A cap is needed to hide the wheel nut on a robotic mower, one on each of four wheels, so 32,000 a year. It sits on the flat middle of the wheel's trim, 13.5 mm below the wheel's outer face, where the trim is 2 mm thick and has three slots at 30, 150 and 270 degrees, 7.6 mm wide, from 43 to 47.35 mm off the axis; pockets in the trim at 0, 60, 120 degrees and so on begin 39 mm from the axis and should stay open. The axle's end stands 0.5 mm proud of the wheel's face, and the cap must come off by hand tools for a wheel change, yet stay on through knocks, sun and wet grass.

Sunlight and colour point to ASA, and the quantity to a simple mould. The round part has a radius of 35 mm, which clears the pockets, and three lobes between them reach out to the slots at 47 mm. The top stands 3 mm proud of the wheel; with a 1.8 mm wall that leaves 0.7 mm over the axle's end.

Each lobe ends in a hook that passes through its slot and catches 0.55 mm under the trim. A stiff lobe wouldn't give that much, so two slits free its tip as a tongue about 7 mm wide, which a screwdriver can push inward to release it.

The hooks' catches stand just outside the lobes' outline. Mould steel can therefore reach them straight from above, and no slides are needed.

The model, in CadQuery:

```python
"""Hub cap. Each lobe's tip is slit free and ends in a hook."""

import cadquery as cq


def spokes(shape, count, first=0):
    ring = cq.Workplane()
    for k in range(count):
        ring = ring.add(shape.rotate((0, 0, 0), (0, 0, 1), first + 360 * k / count))
    return ring.combine()


HUB_TOP = -15.5
TRIM_WALL = 2
TRIM_FACE = HUB_TOP + TRIM_WALL
CAP_R, LOBE_R, CAP_TOP, CAP_WALL, HOOK_WIDTH = 35, 47, 3, 1.8, 7
CAP_HOOK = [(LOBE_R + 0.15, TRIM_FACE + 1), (LOBE_R + 0.2, HUB_TOP - 0.1), (LOBE_R + 0.9, HUB_TOP - 0.1), (LOBE_R - 0.4, HUB_TOP - 3), (LOBE_R - 1.4, HUB_TOP - 3), (LOBE_R - 1.75, TRIM_FACE + 1)]


def cap_body(depth):
    z = TRIM_FACE - depth
    outline = cq.Wire.makePolygon([(20, -20, z), (LOBE_R, -8.5, z), (LOBE_R, 8.5, z), (20, 20, z)], close=True)
    outline = outline.fillet2D(4, [v for v in outline.Vertices() if v.X > CAP_R])
    if depth:
        outline = outline.offset2D(-depth)[0]
    lobe = cq.Workplane().add(outline).toPending().extrude(-3 - TRIM_FACE, taper=3)

    points = [(0, z), (CAP_R - depth, z), (CAP_R - 1 - depth, -2 - depth * 0.7), (CAP_R - 9 - depth * 0.3, CAP_TOP - depth), (0, CAP_TOP - depth)]
    profile = cq.Wire.makePolygon([(x, 0, y) for x, y in points], close=True)
    profile = profile.fillet2D(2, [v for v in profile.Vertices() if -5 < v.Z < 0])
    profile = profile.fillet2D(3, [v for v in profile.Vertices() if v.X > 1 and v.Z > 0])
    dome = cq.Workplane("XZ").add(profile).toPending().revolve(360, (0, 0, 0), (0, 1, 0))
    return dome.union(spokes(lobe, 3, 30))


hook = cq.Workplane("XZ").polyline(CAP_HOOK).close().extrude(HOOK_WIDTH / 2 + 0.5, both=True)

slit = (
    cq.Workplane("XY", origin=(LOBE_R - 0.75, HOOK_WIDTH / 2 + 0.5, 0))
    .rect(5.5, 1.4)
    .extrude(HUB_TOP - 4, taper=0.7)
)
slits = slit.union(slit.mirror("XZ"))

cap = (
    cap_body(0)
    .cut(cap_body(CAP_WALL))
    .union(spokes(hook, 3, 30))
    .cut(spokes(slits, 3, 30))
)

result = cap
```
